- Cylinder block and guide housing of a two-jaw air gripper for hot forgings. Eighteen a year.
- Datum: the middle of the cylinders' common axis, y along it, x forward.
- Two opposed pistons with 20 mm rods, 30 mm stroke, at least 1.9 kN closing each at 6 bar. Each is 20 mm long and stops inward on a 30 mm land, from which a 17 mm nose stands out 11 mm.
- Four 25 mm guide rods along y at x = ±40, z = ±33.5 mm, each in two bushes of 28 mm outside and 20 mm length.
- The front two rods are racks. A pinion 52 mm over its teeth turns between them on a fixed 12 mm axle along x; with its bushes it needs 31 mm of length.
- Mounting plate at x = −61, with four M10 screws at y = ±42, z = ±11 and dowels at y = ±26; air comes in through it.
- Shut jaws stand at y = ±86, and their front legs at x = 74. End covers need 10 mm. Height within ±52 mm.
- Guides carry up to 3.5 kN a bush. About 80 °C, with scale.

The guide rods fix how big the cylinders can be. A rod's axis lies 52.2 mm from the centre; take off 14 mm for the bush and a 70 mm bore leaves 3.2 mm of wall. It gives 0.6 × π/4 × (70² − 20²) = 2,120 N, enough.

Eighteen a year don't pay for a casting pattern, so it is milled from a 6061 block, 133 × 150 × 101 mm, and hard anodised for the sliding seals. The two bores come in from the ends and leave a 26 mm wall between them. That wall stops the pistons, holds the pinion's axle and carries the opening air to both sides.

Guide holes are 26 mm right through, with 28 mm seats at the ends. Shoulder and end cover shut each bush in, as warm aluminium eases its fit. The 54 mm gear room breaks into the front guide holes, so the pinion meets both racks. Its floor is only 2 mm from the cylinders, where 6 bar makes about 0.6 × 35 / 2 = 10.5 MPa. Behind them 26 mm of metal takes the mounting threads.

CAD program (CadQuery, mm):

```python
"""Gripper body."""

import math
import cadquery as cq

FRONT = (1, 0, 0)
BACK = (-1, 0, 0)
FAR = (0, 1, 0)
NEAR = (0, -1, 0)
DOWN = (0, 0, -1)
BOTH = (-1, 1)
G18 = 9.728  # ISO 228 pipe thread G1/8
PITCH = {4: 0.7, 5: 0.8, 10: 1.5, G18: 0.907}
LEAD_IN = 0.5


def pilot(d, depth, pitch=0):
    """Diameter and full depth of the drill that starts a hole."""
    return round(d - (pitch or 0.2), 1), depth + (3 * pitch or 1.5)


def hole_shape(at, way, profile):
    """What a hole takes out, from its mouth into the metal; the profile is given as radius and depth."""
    shape = cq.Workplane("XZ").polyline([(0, 0), *profile]).close().revolve(360, (0, 0, 0), (0, 1, 0))
    return shape.val().moved(cq.Plane(at, normal=way).location)


def drilled(at, way, d, depth, through=True):
    return hole_shape(at, way, [(d / 2, 0), (d / 2, depth), (0, depth if through else depth + 0.3 * d)])


def tapped(at, way, d, depth):
    drill, full = pilot(d, depth, PITCH[d])
    return hole_shape(at, way, [(d / 2, 0), (d / 2, depth), (drill / 2, depth), (drill / 2, full), (0, full + 0.3 * drill)])


def reamed(at, way, d, depth, through=False):
    drill, full = pilot(d, depth)
    floor = [(0, depth)] if through else [(drill / 2, depth), (drill / 2, full), (0, full + 0.3 * drill)]
    return hole_shape(at, way, [(d / 2 + LEAD_IN, 0), (d / 2, LEAD_IN), (d / 2, depth), *floor])


BODY_BACK, BODY_FRONT, BODY_HALF, BODY_TOP = -61, 72, 75, 50.5
CYLINDER_D, MIDDLE_WALL = 70, 13  # the wall's half thickness
GUIDE_X = 40
GUIDE_Z = 33.5
GUIDE_D = 25
BUSH_D = 28
BUSH_L = 20
GUIDE_WAY = GUIDE_D + 1
BUSH_SEAT = BUSH_L + LEAD_IN
WALL_HOLE = 20
WALL_PORT = (-25, 12)  # the opening air enters both cylinders outside the 30 mm land on which each piston stops: x, diameter
COVER_SPIGOT = (69.95, 8)
COVER_NOSE = (50, 4)
COVER_CIRCLE = 86
GEAR_ROOM_D = 54
GEAR_FLOOR = 37
AXLE_D = 12
AXLE_SEAT = 19.5
PRESS = 0.03  # the seats of axle and dowels are reamed this much under size; the bushes are sold this much over
GEAR_COVER_T, GEAR_COVER_HALF = 4, 37
GEAR_FACE = BODY_FRONT - GEAR_COVER_T
PISTON_OUT = BODY_HALF - COVER_SPIGOT[1] - COVER_NOSE[1]  # the piston's outer face, with the jaw open


def polar(diameter, count):
    turns = [math.radians(360 * k / count) for k in range(count)]
    return [(diameter / 2 * math.cos(a), diameter / 2 * math.sin(a)) for a in turns]


BODY_SCREWS = [(s * 42, t * 11) for s in BOTH for t in BOTH]
BODY_DOWELS = [(s * 26, 0) for s in BOTH]  # the mounting plate has a slot for the far one
BODY_PORTS = [(-PISTON_OUT - 2, -12), (0, 0), (PISTON_OUT + 2, -12)]  # shut, open, shut
GEAR_COVER_SCREWS = [(s * 60, t * 14) for s in BOTH for t in BOTH]
BODY_COVER_SCREWS = [(57, -8), (-24, 8)]
GUIDES = [(s * GUIDE_X, t * GUIDE_Z) for s in BOTH for t in BOTH]
GUIDE_BORES = [reamed((x, -BODY_HALF, z), FAR, GUIDE_WAY, 2 * BODY_HALF, True) for x, z in GUIDES]
BUSH_SEATS = [reamed((x, s * BODY_HALF, z), (0, -s, 0), BUSH_D, BUSH_SEAT, True) for s in BOTH for x, z in GUIDES]
BODY_HOLES = [
    *[tapped((x, s * BODY_HALF, z), (0, -s, 0), 5, 13) for s in BOTH for x, z in polar(COVER_CIRCLE, 4)],
    drilled((0, MIDDLE_WALL, 0), NEAR, WALL_HOLE, 2 * MIDDLE_WALL),
    drilled((WALL_PORT[0], MIDDLE_WALL, 0), NEAR, WALL_PORT[1], 2 * MIDDLE_WALL),
    *[tapped((BODY_BACK, y, z), FRONT, 10, 18) for y, z in BODY_SCREWS],
    *[reamed((BODY_BACK, y, z), FRONT, 8 - PRESS, 12) for y, z in BODY_DOWELS],
    *[tapped((BODY_BACK, y, z), FRONT, G18, 8) for y, z in BODY_PORTS],
    *[drilled((BODY_BACK, y, z), FRONT, *((4.5, 31) if y else (8, WALL_PORT[0] - BODY_BACK)), False) for y, z in BODY_PORTS],
    reamed((GEAR_FLOOR, 0, 0), BACK, AXLE_D - PRESS, AXLE_SEAT),
    *[tapped((GEAR_FACE, y, z), BACK, 5, 10) for y, z in GEAR_COVER_SCREWS],
    *[tapped((x, y, BODY_TOP), DOWN, 4, 8) for x, y in BODY_COVER_SCREWS],
]

r = CYLINDER_D / 2
# the two cylinders, with a lead-in for the seals
cylinder = (
    cq.Workplane("XY")
    .polyline([(0, MIDDLE_WALL), (r, MIDDLE_WALL), (r, BODY_HALF - 1), (r + 1, BODY_HALF), (0, BODY_HALF)])
    .close()
    .revolve(360, (0, 0, 0), (0, 1, 0))
)
gear_cover_seat = cq.Workplane("YZ", origin=(GEAR_FACE, 0, 0)).rect(2 * BODY_HALF, 2 * GEAR_COVER_HALF).extrude(GEAR_COVER_T)
gear_room = cq.Workplane("YZ", origin=(GEAR_FLOOR, 0, 0)).circle(GEAR_ROOM_D / 2).extrude(GEAR_FACE - GEAR_FLOOR)

body = (
    cq.Workplane("YZ", origin=(BODY_BACK, 0, 0))
    .rect(2 * BODY_HALF, 2 * BODY_TOP)
    .extrude(BODY_FRONT - BODY_BACK)
    .cut(gear_cover_seat)
    .cut(cylinder)
    .cut(cylinder.mirror("XZ"))
    .cut(gear_room)
)
for hole in [*BUSH_SEATS, *GUIDE_BORES, *BODY_HOLES]:
    body = body.cut(hole)

result = body
```
